Here is the piece that holds a printer's belt drive together. Datum: middle of the machine, rear wall, and the top of the two side-plate tabs it lies on.

The tabs have M3 threads at x ±172, y 29 and 36. A NEMA 17 motor (42.3 square, holes on 31, pilot 22) stands on top at x -146, y 29, with its shaft down. An idler post, with a 5 mm spigot, hangs below at x 146, y 29, and must move a few millimetres along x to tension the belt. The belt runs 12.4 below the datum and pulls motor and post together with up to 66 N.

Also to be carried: a home sensor below, screwed at x -102, y 43, and a cable tray on top, screwed at x 22 and 122, y 37. The moving carriage passes in front at y 53.9. We build 3,000 a year.

The belt pulls below the sheet, so it bends the beam: 66 N x 13.4 mm = 880 N mm over 292 mm. A flat strip, 42 x 2, would bow about 1.6 mm. A flange turned up 12 mm along the front edge makes it some 25 times stiffer and brings this down to about 0.1.

One laser blank of 2 mm galvanised sheet with one bend does it, with no press tool. The flange's face is at y 53, 0.9 behind the carriage. It runs from x -120 to 120 and stops 5 mm short of the motor.

The ends narrow to 16 mm wide ears that lie on the tabs, each with two screws. The post sits in a slot 5.3 wide that lets it move 7 mm, 5 of them inward so that the belt slips on easily. The tray and sensor screws go into clinched nuts, as 2 mm of sheet holds too little thread.

The part in OpenSCAD (millimetres):

```openscad
// Carriage beam. x and y run from the brief's datum, but z from the table under the printer: the tabs' top is at BEAM_Z.

$fn = 96;

M3_CLEAR = 3.4;
CLINCH_HOLE = 4.2;
SHEET = 2;
BEAM_Z = 151;
BEAM_Y = 29;
BEAM_TAB_Y = 32.5;
BEAM_SCREWS = [for (s = [-1, 1], y = [-3.5, 3.5]) [s * 172, BEAM_TAB_Y + y]];
POST_D = 5;
FLAT_LANE_Y = 37;
TRAY_SCREWS = [for (x = [22, 122]) [x, FLAT_LANE_Y]];
PULLEY_X = 146;
VANE_Y = 45;
HOME_X = -112;
MOTOR_HOLES = 31;
MOTOR_PILOT = 22;
SENSOR_EYE = 10;

BEND = 2 * SHEET;  // from a flange's outer face to the flat of its web
HOME_SCREW = [HOME_X + SENSOR_EYE, VANE_Y - 2];

rear = BEAM_Y - 22;
front = BEAM_Y + 20;
end = 172 + 6;
eps = 0.01;

function motor_holes(centre) =
    [for (a = [-1, 1], b = [-1, 1]) centre + [a, b] * MOTOR_HOLES / 2];

function arc(centre, r, from, to, steps = 24) =
    [for (i = [0:steps]) let (a = from + (to - from) * i / steps) centre + r * [cos(a), sin(a)]];

module discs(d, centres) {
    for (c = centres) translate(c) circle(d = d);
}

module obround(a, b, w) {
    hull() discs(w, [a, b]);
}

module web() {
    half = [
        [PULLEY_X + 20, rear],
        [PULLEY_X + 20, BEAM_TAB_Y - 8],
        [end, BEAM_TAB_Y - 8],
        [end, BEAM_TAB_Y + 8],
        [PULLEY_X + 20, front]
    ];
    offset(r = 2) offset(delta = -2)
        polygon(concat(half, [for (i = [len(half) - 1:-1:0]) [-half[i][0], half[i][1]]]));
}

// Section of the front flange, with y to the right and z up
module flange() {
    centre = [front, BEAM_Z + BEND];
    polygon(concat(
        [[front - 6, BEAM_Z]],
        arc(centre, BEND, -90, 0),
        [[front + BEND, BEAM_Z + 12], [front + BEND - SHEET, BEAM_Z + 12]],
        arc(centre, BEND - SHEET, 0, -90),
        [[front - 6, BEAM_Z + SHEET]]
    ));
}

module holes() {
    discs(M3_CLEAR, concat(BEAM_SCREWS, motor_holes([-PULLEY_X, BEAM_Y])));
    discs(MOTOR_PILOT + 0.2, [[-PULLEY_X, BEAM_Y]]);
    obround([PULLEY_X - 5, BEAM_Y], [PULLEY_X + 2, BEAM_Y], POST_D + 0.3);  // the idler's post slides here to tighten the belt
    discs(CLINCH_HOLE, concat([HOME_SCREW], TRAY_SCREWS));
}

difference() {
    union() {
        translate([0, 0, BEAM_Z]) linear_extrude(SHEET) web();
        translate([-120, 0, 0]) rotate([90, 0, 90]) linear_extrude(240) flange();
    }
    translate([0, 0, BEAM_Z - eps]) linear_extrude(SHEET + 2 * eps) holes();
}
```
